While a patient practises walking, each suspension arm of the lift must give like a spring about its own pivot axis. Design that spring. Distances run along the axis from the lift's middle.

- Fixed end: a 13.1 mm hexagon socket, from 0 to 23 mm. The same socket serves the other side from 0 inward.
- Moving end: an equal socket in the arm's hub, from 216 to 239 mm. With the arm empty, it stands 1.5° out of line with the fixed one, which takes up a 13 mm hexagon's play in both, in the direction of the load.
- Between them it runs through a hollow axle of 16 mm bore, and it is fitted from the outer end.
- 20 kg on the arm's hook makes 73 N m. The arm should then have turned about 15°.
- Metal stops end the turn at 19°, whatever the load.
- It moves once or twice a second while the patient walks.
- We need 300 a year.

73 N m at 15° asks for 280 N m a radian, inside a 16 mm bore. A straight bar in torsion fits; a coil would not.

The waist is 9 mm over 177 mm: 80,000 × 644 / 177 gives 291 N m/rad, and the tapers bring it to about 280. An 8 mm waist would have only 0.62 of that and would twist 24° under 20 kg, beyond the stop. A 10 mm waist would turn only 10°.

At the 19° stop the bar carries 93 N m, or 650 MPa in shear. So it is 42CrMo4, hardened to 46 HRC. Fatigue life is still to be tested.

I start from drawn 13 mm hexagon bar, whose flats need no machining, and turn the waist. The hexagons are 24 mm long and measure 15 mm over their corners, so the bar slides through the axle. Tapers with 10 mm blends keep stress from gathering at the ends, and the waist is ground after hardening.

The model, in build123d:

```python
"""Torsion bar. 280 N m a radian, 2 N a mm at the hook: 20 kg there twists it 15 of its 19 degrees, and leaves 26 mm for the gait. The metal stop holds it to 650 MPa."""

from build123d import *

LEAD_IN = 0.5
KNUCKLE_X = 198
KNUCKLE_W = 41
TORSION_FROM, TORSION_TO = 0.2, KNUCKLE_X + KNUCKLE_W - 0.2
TORSION_HEX = 13
TORSION_HEX_L = 24
TORSION_D = 9
TORSION_TAPER = 7
TORSION_BLEND = 10


def hexagon(flats):
    with BuildSketch() as face:
        RegularPolygon(flats / 2, 6, major_radius=False)
    return face.sketch


TORSION_CORNER, TORSION_TIP = 7.6, TORSION_HEX / 2 - LEAD_IN  # radii that clear the hexagon, and that lead it into its sockets


def torsion_waist():
    """From one hexagon to the other: x along the bar, and y its radius."""
    start, end = TORSION_FROM + TORSION_HEX_L, TORSION_TO - TORSION_HEX_L
    with BuildLine() as line:
        FilletPolyline((start, TORSION_CORNER), (start + TORSION_TAPER, TORSION_D / 2), (end - TORSION_TAPER, TORSION_D / 2), (end, TORSION_CORNER), radius=TORSION_BLEND)
    return line.wire()


edge = TORSION_CORNER - TORSION_TIP
with BuildPart() as part:
    extrude(Plane.YZ.offset(TORSION_FROM) * hexagon(TORSION_HEX), amount=TORSION_TO - TORSION_FROM)
    waist = torsion_waist()
    with BuildSketch():
        with BuildLine():
            add(waist)
            Polyline(waist @ 1, (TORSION_TO - edge, TORSION_CORNER), (TORSION_TO, TORSION_TIP), (TORSION_TO, 0), (TORSION_FROM, 0), (TORSION_FROM, TORSION_TIP), (TORSION_FROM + edge, TORSION_CORNER), waist @ 0)
        make_face()
    revolve(axis=Axis.X, mode=Mode.INTERSECT)

result = part.part
```
